A gripper with a 25 kg module rolls by hand about a horizontal spindle. The spindle itself doesn't turn. Distances are along its axis from the wrist's vertical swing axis.

- Wrist block, aluminium: a 25 mm blind bore from 33 to 76 mm. Two M8 screws in one flank, at 44 and 64 mm, point at the spindle's axis.
- Gripper hub: two PTFE-lined bushes with 25 mm bores, at 85 to 95 and 102 to 112 mm.
- In front of them a shim and a spring washer, then a locknut M25 × 1.5 from 116.5 to 127 mm. The thread should stand 2.5 mm out of its nylon ring.

The module's 245 N acts at 404 mm; the gripper adds about 5 N m at the block's face. Someone may also pull the gripper forward with 250 N. The bushes run dry in a cleanroom. We need 20 a year.

At the block's face the spindle bends with 245 × 0.328 + 5 = 85 N m. On 25 mm that is about 55 MPa, so strength is not the difficulty; wear is. The front bush alone carries about 4.8 kN on a short length, and a dry lining lasts only on a hard, smooth surface. I choose stainless 420, turned, hardened and ground to 24.98 mm.

One diameter runs from end to end, 96.5 mm long, so it can be ground in one pass. The same diameter carries the M25 × 1.5 thread at the front. Both ends have 1.2 mm chamfers for entry.

For the two screws I mill a flat 11 mm from the axis and 29 mm long. It stops the spindle turning. Its ends lie only 0.5 mm beyond the screws, so a forward pull is caught by steel edges even if the screws lose some grip.

CAD program (OpenSCAD, mm):

```openscad
// Roll spindle, drawn upright: z is the distance from the wrist's swing axis, and the flat faces -x.

$fn = 96;

SHAFT_PLAY = 0.02;
SPINDLE_D = 25;
SPINDLE_START = 33;
SPINDLE_END = 129.5;
SPINDLE_FLAT = 11;
SPINDLE_SCREW_X = [44, 64];
LEAD_IN = 1.2;

d = SPINDLE_D - SHAFT_PLAY;

// A cylinder from low to high along z, with both rims chamfered.
module rod(d, low, high, size) {
    rotate_extrude()
        polygon([
            [0, low],
            [d / 2 - size, low],
            [d / 2, low + size],
            [d / 2, high - size],
            [d / 2 - size, high],
            [0, high]
        ]);
}

module block(x0, x1, y0, y1, z0, z1) {
    translate([x0, y0, z0])
        cube([x1 - x0, y1 - y0, z1 - z0]);
}

difference() {
    rod(d, SPINDLE_START, SPINDLE_END, LEAD_IN);  // M25 x 1.5 at the end
    block(-SPINDLE_D, -SPINDLE_FLAT, -SPINDLE_D, SPINDLE_D, SPINDLE_SCREW_X[0] - 4.5, SPINDLE_SCREW_X[1] + 4.5);
}
```
